- The fixed half of a hand-folded hinge between a drone's frame and a rotor arm. 1,800 a year.
- Datum: x outward along the open arm's axis, y toward the fold, z along the pin. The pin stands at x = 0, y = 13.
- Frame side: 40 mm square tube, bore 36 ±0.2, ending at x = -42. 4.5 mm holes above and below at x = -50 and -102, y = ±13.5.
- Arm side: a tongue 24 thick that reaches to x = -16, and a 53.4 mm collar that seats at x = 14 and swings 110 degrees.
- On the pin beside the tongue: two 0.5 washers, a 0.91 plate with a straight edge that must not turn, and a disc spring 1.5 high when free. Pressed, it gives 1,450 N.
- Pin 8 mm, with a sliding head of 9.5.
- A hand nut, M56 × 2, 18 mm of thread, pulls the collar home.
- An 11 mm cable sleeve passes through in a rubber liner. On two arms 2 mm aerial leads enter at x = -86 and -98, where a 7 mm cable boot and a 6 mm stud reach 1 and 5 mm past the tube's wall.
- Load: 230 N across the arm at x = 565. Outdoors.

Most of this part is round about the arm's axis, so it is turned from 6061-T6 bar, then milled, and hard anodised for the thread. That is cut 0.2 under size on the pitch diameter, so that the nut still runs freely once both are coated.

The spigot is 35.6 mm square and 66 long, which leaves a glue gap in the tube; eight tapped M4 holes back up the bond. At the first screws the load gives 141 N m, about 28 MPa.

The cheeks stand 27.8 apart. Tongue, washers, plate and free spring add up to 27.4, so the pack slides in unloaded after coating. One cheek is 6 mm thick and takes the spring's force; the other is 3.2, as the spring doesn't load it and it guides the pin's head. The collar seats on the ends of both, so both carry the nut's pull and the arm's load. The flat floor at x = -17 stops the plate from turning.

A web joins the cheeks on the side away from the fold. Toward the fold their corners have a 12 mm radius, where the collar swings past. The 24 mm bore carries the cables, with a groove near its mouth for the liner. Two 8 mm cross holes let the aerial leads in.

The part in FreeCAD (millimetres):

```python
"""Hinge fork."""

import FreeCAD as App
import Part
from FreeCAD import Vector

PIN_D = 8
PIN_Y = 13
PIN_HEAD_D = 9.5
LOCK_D = 56
SPIGOT_END, FORK_SEAT, FORK_ROOT, FORK_FLOOR, FORK_END = -108, -42, -19, -17, 14  # a plain pilot lies between the thread and the floor
SPIGOT_D, SPIGOT_AF, FORK_BORE = 48, 35.6, 24  # bonded into the frame's square tube with gap-filling epoxy
CHEEK_D, CHEEK_AF, CHEEK_R, WEB_Y, WEB_R, WEB_NOTCH = 52, 37, 12, -22.5, 6.5, 6  # a web joins the cheeks on the outside of the fold
FORK_SCREW_XS, FORK_SCREW_Y, FORK_TAP = (-50, -102), 13.5, 9
SHIM_T = 0.5
CHEEK_EDGE = 24.5
TONGUE_W = 24
GAP_ZS = (-TONGUE_W / 2 - SHIM_T, 15.3)  # the cheeks' inner faces: the spring slides in unloaded, after glue and anodising
LINER_L = 16
LINER_BEAD = (27, 4)
LEAD_IN = 0.5
ANTENNA_X = -86
COAX_HOLE = 8
WHIP_X = -98

X, Z = Vector(1, 0, 0), Vector(0, 0, 1)


def turned(points):
    """Revolves an outline: (x, radius) about X."""
    outline = [Vector(x, 0, radius) for x, radius in points]
    return Part.Face(Part.makePolygon(outline + outline[:1])).revolve(Vector(0, 0, 0), X, 360)


def pairs(xs, y):
    return [(x, side * y) for x in xs for side in (1, -1)]


bore, spigot, lock, cheek = FORK_BORE / 2, SPIGOT_D / 2, LOCK_D / 2, CHEEK_D / 2
low, high = GAP_ZS
fork = turned([(SPIGOT_END + 1, bore), (SPIGOT_END, bore + 1), (SPIGOT_END, spigot - 1), (SPIGOT_END + 1, spigot), (FORK_SEAT, spigot), (FORK_SEAT, lock - 1),
               (FORK_SEAT + 1, lock), (FORK_ROOT - 1, lock), (FORK_ROOT, lock - 1), (FORK_ROOT, cheek), (FORK_END - 1, cheek), (FORK_END, cheek - 1), (FORK_END, bore)])

# the square spigot, with its lead-in
square = Part.makeBox(FORK_SEAT - SPIGOT_END, SPIGOT_AF, SPIGOT_AF, Vector(SPIGOT_END, -SPIGOT_AF / 2, -SPIGOT_AF / 2))
square = square.makeChamfer(1, [e for e in square.Edges if e.CenterOfMass.x < SPIGOT_END + 0.01])
head = Part.makeBox(FORK_END - FORK_SEAT, 2 * LOCK_D, 2 * LOCK_D, Vector(FORK_SEAT, -LOCK_D, -LOCK_D))
fork = fork.common(square.fuse(head)).removeSplitter()

# two cheeks and their web
length = FORK_END - FORK_FLOOR
flats = Part.makeBox(length, LOCK_D, LOCK_D, Vector(FORK_FLOOR, -lock, -lock))
flats = flats.cut(Part.makeBox(length, LOCK_D, CHEEK_AF, Vector(FORK_FLOOR, -lock, -CHEEK_AF / 2)))
gap = Part.makeBox(length, 2 * LOCK_D, high - low, Vector(FORK_FLOOR, WEB_Y, low))
gap = gap.makeFillet(WEB_R, [e for e in gap.Edges if e.CenterOfMass.y < WEB_Y + 0.01 and e.BoundBox.XLength > 1])
fork = fork.cut(flats).cut(gap)

# the notch in the web, and the gap's lead-in
notch = [(FORK_END - WEB_NOTCH, high), (FORK_END - LEAD_IN, high), (FORK_END, high + LEAD_IN),
         (FORK_END, low - LEAD_IN), (FORK_END - LEAD_IN, low), (FORK_END - WEB_NOTCH, low)]
notch = [Vector(x, -LOCK_D, z) for x, z in notch]
fork = fork.cut(Part.Face(Part.makePolygon(notch + notch[:1])).extrude(Vector(0, 2 * LOCK_D, 0)))

# rounded where the collar swings past
centre = Vector(FORK_END - CHEEK_R, CHEEK_EDGE - CHEEK_R, -CHEEK_AF)
corner = Part.makeBox(2 * CHEEK_R, 2 * CHEEK_R, 2 * CHEEK_AF, centre)
fork = fork.cut(corner.cut(Part.makeCylinder(CHEEK_R, 2 * CHEEK_AF, centre)))

fork = fork.cut(Part.makeCylinder(PIN_D / 2, LOCK_D, Vector(0, PIN_Y, -lock)))
fork = fork.cut(Part.makeCylinder(PIN_HEAD_D / 2, LOCK_D, Vector(0, PIN_Y, 0)))

# the groove for the liner's bead
fork = fork.cut(Part.makeCylinder(LINER_BEAD[0] / 2, LINER_BEAD[1], Vector(FORK_FLOOR - LINER_L / 2 - LINER_BEAD[1] / 2, 0, 0), X))

for x in (ANTENNA_X, WHIP_X):  # ways for the aerials' leads
    fork = fork.cut(Part.makeCylinder(COAX_HOLE / 2, LOCK_D, Vector(x, 0, -lock)))

for side in (1, -1):
    for x, y in pairs(FORK_SCREW_XS, FORK_SCREW_Y):
        fork = fork.cut(Part.makeCylinder(2, FORK_TAP, Vector(x, y, side * SPIGOT_AF / 2), Z * -side))

result = fork.removeSplitter()
Part.show(result)
```
